This is the trailing arm of a driven robot wheel. Datum: its pivot axis, in the arm's middle plane.

- Pivot: fixed 12 mm shaft, with two flanged bushes 14 mm outside, 8 mm long under a 1 mm flange. The flanges' outer faces are 22 mm apart.
- Axle: 15 mm, 14 across its upward flat, centred 109 mm behind and 8 below the pivot. Its shoulder bears on the arm's outer side. A clamp plate holds it from below by two M6 screws, 28 mm apart.
- Above the axle, 15 mm over the pivot, sits a spring seat with an M5 screw; the spring gives up to 144 N.
- Rubber stops, 20 mm across, 146 mm behind the pivot, with faces 36.5 mm above and below it; 500 N.
- Wheel load 252 N, 43 mm outside the arm; motor torque 12 N m.
- 4,000 a year.

Everything the arm carries lies in one line, so a straight bar will do. I saw it from 6061-T6 flat bar, 20 x 30 mm and 174 long. The 20 mm width plus two flanges fills the 22 mm given.

One 14 mm bore is reamed right through and seats both bushes, so they line up without care. The axle lies in a groove milled from below, 15.1 wide and 13.5 deep. Its flat bears on the groove's floor and takes the motor's torque. The axle stands 0.5 mm out of the groove, so the clamp presses on the axle and not on the arm.

The groove leaves 16.5 mm of height, and the spring seat's M5 hole weakens that spot further. A 500 N blow at the stop, 37 mm behind, makes 18.5 N m there; on about 680 mm³ that is 27 MPa. The tail runs 13 mm past the stops' centre. Tilted by 7.8° as it first meets them, it covers all but the last 0.5 mm of their face.

The model, in FreeCAD:

```python
"""Wheel carrier. The trailing arm; its origin lies under the axle, whose flat bears on the floor of the groove."""

import FreeCAD as App
import Part
from FreeCAD import Vector

UP = Vector(0, 0, 1)
DOWN = Vector(0, 0, -1)
SIDES = (-1, 1)
PITCH = {3: 0.5, 4: 0.7, 5: 0.8, 6: 1.0}  # coarse threads
WHEEL_D = 165
AXLE_D = 15
AXLE_FLAT = 14
AXLE_Z = WHEEL_D / 2
PIVOT_Y = -109
CARRIER_W = 20
CARRIER_H = 30
CARRIER_Z = 75.5
CARRIER_TAIL = 50
CARRIER_NOSE = PIVOT_Y - CARRIER_H / 2
GROOVE_W, GROOVE_DEEP = AXLE_D + 0.1, AXLE_Z - AXLE_D / 2 + AXLE_FLAT - CARRIER_Z
CLAMP_SCREWS = [(0, -14), (0, 14)]
CLAMP_THREAD = 14
BUSH_D = 14
SEAT_THREAD = 11
EDGE, TAP_ROOM = 0.5, 4  # chamfers and lead-ins; how much deeper than their threads the M6 holes are drilled


carrier = Part.makeBox(CARRIER_W, CARRIER_TAIL - CARRIER_NOSE, CARRIER_H, Vector(-CARRIER_W / 2, CARRIER_NOSE, 0))
carrier = carrier.cut(Part.makeBox(2 * CARRIER_W, GROOVE_W, GROOVE_DEEP, Vector(-CARRIER_W, -GROOVE_W / 2, 0)))

# H7, for a bush from each side
carrier = carrier.cut(Part.makeCylinder(BUSH_D / 2, CARRIER_W, Vector(-CARRIER_W / 2, PIVOT_Y, CARRIER_H / 2), Vector(1, 0, 0)))
for side in SIDES:
    mouth = Vector(side * CARRIER_W / 2, PIVOT_Y, CARRIER_H / 2)
    carrier = carrier.cut(Part.makeCone(BUSH_D / 2 + EDGE, BUSH_D / 2, EDGE, mouth, Vector(-side, 0, 0)))

for taps, way, d, thread, room in (
    ([Vector(x, y, 0) for x, y in CLAMP_SCREWS], UP, 6, CLAMP_THREAD, TAP_ROOM),
    ([Vector(0, 0, CARRIER_H)], DOWN, 5, SEAT_THREAD, 3 * PITCH[5]),
):
    for tap in taps:
        carrier = carrier.cut(Part.makeCylinder(d / 2, thread, tap, way))
        carrier = carrier.cut(Part.makeCylinder((d - PITCH[d]) / 2, thread + room, tap, way))

result = carrier
Part.show(result)
```
